Background: a plug-in power module takes mains in and gives 48 V out through the edge of a 1.6 mm card in its shelf. This part holds the module's contacts and guides the card to them.

Measured from the centreline, the case's underside and the mating face (mm):
- Card middle 5.3 up, reaching 10 in. Tongue centres and widths: line -28.2, 5; neutral -14.6, 5.8; earth 0, 7.1; minus 13.2, 6.4; CAN 19.8, 2.7; plus 27.3, 6.9.
- Two leaves per tongue, 0.4 thick, 4.8 wide (CAN 1.6), soldered to both faces of the module's 1.6 board. Line and neutral must make 2.5 later than earth.
- Board edge 12.1 in, but 14.6 left of x = -4.
- Case floor 1.5 up, with two pegs, 2.5 across and 1 high, at x -21.6 and 19.75, 8.3 in.
- Case side walls 65.5 apart at the floor. An insulating film, 0.25 thick, covers the floor from 12.5 in, but from 15 in left of x = -4.
- A grille starts 10 up; the bay is 72.5 wide.
- Push and pull up to 80 N. Flame rating V0. 100,000 a year.

Six insulated bays with thin walls between them mean a moulding. I use PBT with 30% glass, V0, which is stiff and insulates well beside soldered joints.

Each bay is 6 high at its mouth and narrows by 0.25 a side in a short funnel, which leads the tongue in. The leaves are pressed through a 1.2 back wall. Left of x = -4 that wall lies 2.5 deeper, so line and neutral make after earth. The wide gaps between line, neutral and earth would be solid plastic, so two empty bays core them and leave walls 1 thick at the mouth and 1.5 to 1.7 behind the funnel.

A 72 wide flange, 9.3 high, stands outside the case. The body behind it sits on the floor, with 2.8 holes over the pegs: 80 N on both is 80 / (2 x 2.5 x 1) = 16 MPa. The 0.15 of play there means the solder feels the first movement. At each end a cheek, about 1 thick after draft, is slotted to take the board's edge, with 0.1 of room above and below.

The part in FreeCAD (millimetres):

```python
"""Connector shroud. The flange stands behind the chassis; the body sits on its floor, on two pegs, and its cheeks grip the board's edge.

The origin is on the centreline, at the height of the case's underside and 1.5 in from the mating face; y runs inward and z up.
"""

import math

import FreeCAD as App
import Part
from FreeCAD import Vector

WIDTH = 72
FLOOR = 1.5
BOARD_Z = 4.5
BOARD_T = 1.6
DECK = BOARD_Z + BOARD_T
LINER_T = 0.25  # insulating film over the floor; the cheeks pass above it
SHROUD_Y0, SHROUD_Y1, SHROUD_Z0, SHROUD_Z1, SHROUD_WALL, SHROUD_R = -1.5, 10.5, 0.5, 9.8, 1.3, 0.5
SHROUD_GAP, SHROUD_STEP_Z, SHROUD_STEP = (6.3, 8.5), 7.3, 0.7
FLANGE_Y, BODY_X, BODY_TOP, BACK_Y, CHEEK_T, SHROUD_DRAFT = 1.8, 32.1, 9.3, 9.3, 1.1, 0.6
MOUTHS, MOUTH_DEPTH, MOUTH_KEYS = [(-33.7, 4.1), (9.5, 32.7)], 1.2, (-4.5, 22.5)
BAYS = {"L": (-31.2, -25.2), "N": (-18, -11.2), "PE": (-4, 4.1), "OUT-": (9.5, 16.9), "CAN": (17.9, 21.6), "OUT+": (23.3, 31.2)}
BARRIER_BAYS, BAY_H, FUNNEL, FUNNEL_DEPTH = [(-24.2, -19), (-10.2, -5)], 6, 0.25, 0.8
CARD_Z = BOARD_Z + BOARD_T / 2
MAINS_X, SET_BACK = BAYS["PE"][0], 2.5  # left of here the contacts lie deeper, far from a finger, and so earth makes first
SHROUD_PEGS, SHROUD_PEG_D = [(sum(xs) / 2, 6.8) for xs in (BARRIER_BAYS[0], BAYS["CAN"])], 2.5
CONTACT_T, POWER_W, SIGNAL_W, CONTACT_BITE, TAIL_Y = 0.4, 4.8, 1.6, 0.04, 14
TAIL_Z = (BOARD_T + CONTACT_T) / 2
CONTACTS = {name: (sum(xs) / 2, SIGNAL_W if name == "CAN" else POWER_W) for name, xs in BAYS.items()}


def set_back(x):
    return SET_BACK if x < MAINS_X else 0


def block(xs, ys, zs):
    size = [abs(b - a) for a, b in (xs, ys, zs)]
    return Part.makeBox(*size, Vector(min(xs), min(ys), min(zs)))


def drafted(xs, zs, y0, y1):
    """A block that narrows from y0 back to y1."""
    inset = (y1 - y0) * math.tan(math.radians(SHROUD_DRAFT))
    return Part.makeWedge(
        xs[0], y0, zs[0], zs[0] + inset, xs[0] + inset,
        xs[1], y1, zs[1], zs[1] - inset, xs[1] - inset,
    )


def polygon(points):
    return Part.makePolygon(points + points[:1])


def shroud_rooms():
    """The mouths, the bays with their funnels, and the gap between the two housings."""
    rooms = [drafted(SHROUD_GAP, (SHROUD_Z0 - 1, SHROUD_Z1 + 1), SHROUD_Y0, BACK_Y)]
    mouth = SHROUD_Y0 + MOUTH_DEPTH
    for xs in MOUTHS:
        rooms.append(block(xs, (SHROUD_Y0, mouth), (SHROUD_Z0 + SHROUD_WALL, SHROUD_Z1 - SHROUD_WALL)))
    for a, b in [*BAYS.values(), *BARRIER_BAYS]:
        sections = []
        for y, inset in ((mouth, 0), (mouth + FUNNEL_DEPTH, FUNNEL), (BACK_Y + set_back((a + b) / 2), FUNNEL + 0.1)):
            core = inset + SHROUD_R
            x0, x1 = a + core, b - core
            z0, z1 = CARD_Z - BAY_H / 2 + core, CARD_Z + BAY_H / 2 - core
            outline = polygon([Vector(x0, y, z0), Vector(x1, y, z0), Vector(x1, y, z1), Vector(x0, y, z1)])
            sections.append(Part.Face(outline).makeOffset2D(SHROUD_R).Wires[0])
        rooms.append(Part.makeLoft(sections, True, True))
    return rooms[0].multiFuse(rooms[1:])


def flange_outline(y, inset):
    """The flange's outline at y, with every side drawn in by the inset."""
    x, rise = WIDTH / 2 - inset, inset * math.tan(math.radians(22.5))
    side = [
        (x - SHROUD_STEP, SHROUD_Z0 + inset),
        (x - SHROUD_STEP, SHROUD_STEP_Z - SHROUD_STEP + rise),
        (x, SHROUD_STEP_Z + rise),
        (x, SHROUD_Z1 - inset),
    ]
    return polygon([Vector(u, y, z) for u, z in side + [(-u, z) for u, z in side[::-1]]])


x, end = WIDTH / 2, TAIL_Y + SET_BACK

# body
shroud = drafted((-BODY_X, BODY_X), (FLOOR - 0.05, BODY_TOP), FLANGE_Y, end)
for edge in (-x, x):
    back = SHROUD_Y1 + set_back(edge)
    shroud = (
        shroud.cut(block((MAINS_X, edge), (back, end), (0, FLOOR + 2 * LINER_T)))
        .cut(block((MAINS_X, edge / x * (BODY_X - CHEEK_T)), (back, end), (0, SHROUD_Z1)))
        .cut(block((MAINS_X, edge), (back, end), (BOARD_Z - 0.1, DECK + 0.1)))
    )
shroud = shroud.cut(block((MAINS_X, x), (TAIL_Y, end), (0, SHROUD_Z1)))

# flange
draw_in = (FLANGE_Y - SHROUD_Y0) * math.tan(math.radians(SHROUD_DRAFT))
flange = Part.makeLoft([flange_outline(FLANGE_Y, 0), flange_outline(SHROUD_Y0, draw_in)], True, True)
shroud = shroud.fuse(flange).cut(shroud_rooms())

# mouth keys
for key in MOUTH_KEYS:
    shroud = shroud.fuse(
        block(
            (key - 0.5, key + 0.5),
            (SHROUD_Y0, SHROUD_Y0 + MOUTH_DEPTH),
            (SHROUD_Z1 - SHROUD_WALL - 0.8, SHROUD_Z1 - SHROUD_WALL),
        )
    )

# contact slots
for at, width in CONTACTS.values():
    half = (width - CONTACT_BITE) / 2
    for z in (CARD_Z - TAIL_Z, CARD_Z + TAIL_Z):
        shroud = shroud.cut(
            block((at - half, at + half), (BACK_Y, SHROUD_Y1 + SET_BACK), (z - CONTACT_T / 2, z + CONTACT_T / 2))
        )

# peg holes
for px, py in SHROUD_PEGS:
    shroud = shroud.cut(Part.makeCylinder(SHROUD_PEG_D / 2 + 0.15, CARD_Z, Vector(px, py, 0)))

result = shroud.removeSplitter()
Part.show(result)
```
